Please design the block that carries the lower joints of two legs on a motion platform. We need 30 a year.

Measure from the front face and underside. Two parallel shafts run 280 mm apart, 65 mm up. On each, a 65x100x27 tapered bearing lies 4 to 31 mm behind the face and a 50x80x24 one 112 to 136 mm behind. A locknut draws their cones together, and the shaft ends at 150 mm. A seal ring presses into the front of the 100 mm bore. Behind, each bore gets a cover with a 89.9 mm spigot and six M6 screws on a 102 mm circle.

The riser below has M12 clearance holes 30 and 190 mm back, at 0 and 70 mm each side of the middle. Two 16 mm dowels, 110 mm back and 60 mm each side, are pressed 20 mm into the block and pass through the riser with play, into the sole plate under it.

Each leg puts up to 49.5 kN on its shaft, 90 mm in front of the face. Motors swing past the upper front corners: keep a 40 mm bevel free there for 50 mm. The bearings are regreased in place, and a crane lifts the block.

With the load 90 mm out in front, the front bearing sees about 49.5 x 214 / 106.5 = 99 kN and the rear one 50 kN the other way. A solid block of S355 takes that, milled from flat bar to 220 x 406 x 146 mm. The thinnest walls round the 100 mm seats are 13 mm at the side and 15 mm below.

The locknut pulls the cups toward each other, so a 73 mm bore is left between them. It forms a 12 mm wide shoulder for the rear cup; the front cup stands on the step from 100 to 90 mm. Each seat is therefore bored from its own side, off the same datum faces. The rear bore is 90 mm, which lets the 80 mm cup and the locknut's socket in.

The upper front corners are cut away 45 mm over a length of 56 mm, and 10 mm along the rest. On top are an M12 thread for an eye bolt and two M8x1 grease ports that reach the space between the bearings.

The part in CadQuery (millimetres):

```python
"""Floor block. z = 0 is the underside, and x = 0 the middle of the length: the front face lies at x = -110.
Sizes whose names end in _Z run along the shafts from the joints, 90 mm in front of that face."""

import math
import cadquery as cq

LOW_T = 140  # lower joints: half the spacing of a pair
BREAK = 0.5
PITCH = {6: 1, 8: 1.25, 12: 1.75}


def grid(xs, ys):
    return [(x, y) for x in xs for y in ys]


def polar(r, angle):
    return (r * math.cos(math.radians(angle)), r * math.sin(math.radians(angle)))


def circle_of(d, count, start=0):
    return [polar(d / 2, start + 360 * k / count) for k in range(count)]


NEAR_OUTER, NEAR_WIDTH = 100, 27  # 33013
FAR_OUTER, FAR_WIDTH = 80, 24  # 33010
BLOCK_L, BLOCK_W, BLOCK_H, BLOCK_AXIS, BLOCK_EDGE = 220, 406, 146, 65, 2  # a riser gives the rest of its height
NOTCH, NOTCH_L, BLOCK_BEVEL = 45, 56, 10  # room for the motors' end plates and terminal boxes, with the legs at their full overrun
BLOCK_SCREWS, BLOCK_DOWELS = grid((-80, 80), (-70, 0, 70)), grid((0,), (-60, 60))
DOWEL_D = 16
DOWEL_IN = 20
FAR_SEAT = FAR_OUTER - 0.02
FACE_Z = 90
BEARING_Z = 94
NUT_Z = 226
RELIEF_D = 90
SHOULDER_D = 73
SHOULDER_W = 12
GREASE_Z = 160
MIDDLE_Z = FACE_Z + BLOCK_L / 2
BACK_SCREWS = circle_of(102, 6)


def tapped(face, d, depth, pitch=None, core_depth=None):
    """A thread at its major diameter; the core hole runs on for two pitches, or to its own depth."""
    pitch = pitch or PITCH[d]
    deep = core_depth or depth + 2 * pitch
    core = round(d - pitch + 0.01, 1)
    thread = face.circle(d / 2).extrude(-depth)
    return thread.union(face.circle(core / 2).extrude(-deep))


block = (
    cq.Workplane("XY")
    .box(BLOCK_L, BLOCK_W, BLOCK_H, centered=(True, True, False))
    .faces("<X or >X")
    .edges()
    .chamfer(BLOCK_EDGE)
)

# the notches and bevels along the upper corners
for length, size in ((NOTCH_L, NOTCH), (BLOCK_L, BLOCK_BEVEL)):
    block = block.cut(
        cq.Workplane("YZ", origin=(-BLOCK_L / 2, 0, BLOCK_H))
        .pushPoints([(-BLOCK_W / 2, 0), (BLOCK_W / 2, 0)])
        .polygon(4, 2 * size)
        .extrude(length)
    )

# the bearing seats, with a lead-in at each mouth
front, back = -BLOCK_L / 2, BLOCK_L / 2
near_end = BEARING_Z + NEAR_WIDTH - MIDDLE_Z
nut = NUT_Z - MIDDLE_Z
far_end = nut - FAR_WIDTH
shoulder = far_end - SHOULDER_W
bore = (
    cq.Workplane("XY", origin=(0, 0, BLOCK_AXIS))
    .polyline([
        (front, 0),
        (front, NEAR_OUTER / 2 + BREAK),
        (front + BREAK, NEAR_OUTER / 2),
        (near_end, NEAR_OUTER / 2),
        (near_end, RELIEF_D / 2),
        (shoulder, RELIEF_D / 2),
        (shoulder, SHOULDER_D / 2),
        (far_end, SHOULDER_D / 2),
        (far_end, FAR_SEAT / 2),
        (nut, FAR_SEAT / 2),
        (nut, RELIEF_D / 2),
        (back - BREAK, RELIEF_D / 2),
        (back, RELIEF_D / 2 + BREAK),
        (back, 0),
    ])
    .close()
    .revolve(360, (0, 0, 0), (1, 0, 0))
)
for y in (-LOW_T, LOW_T):
    block = block.cut(bore.translate((0, y, 0)))

# the cover screws in the back face
back_face = cq.Workplane("YZ", origin=(back, 0, BLOCK_AXIS))
block = block.cut(tapped(back_face.pushPoints([(y + u, v) for y in (-LOW_T, LOW_T) for u, v in BACK_SCREWS]), 6, 14))

# the screws and dowels in the underside
underside = cq.Workplane(cq.Plane(origin=(0, 0, 0), xDir=(1, 0, 0), normal=(0, 0, -1)))
block = block.cut(tapped(underside.pushPoints(BLOCK_SCREWS), 12, 28))
block = block.cut(underside.pushPoints(BLOCK_DOWELS).circle(DOWEL_D / 2).extrude(-(DOWEL_IN + 2)))

# the lifting eye and the grease holes in the top
top = cq.Workplane("XY", origin=(0, 0, BLOCK_H))
block = block.cut(tapped(top.pushPoints([(0, 0)]), 12, 24))
block = block.cut(
    tapped(
        top.pushPoints(grid((GREASE_Z - MIDDLE_Z,), (-LOW_T, LOW_T))),
        8, 10, 1, core_depth=BLOCK_H - BLOCK_AXIS - RELIEF_D / 2 + 2,
    )
)

result = block
```
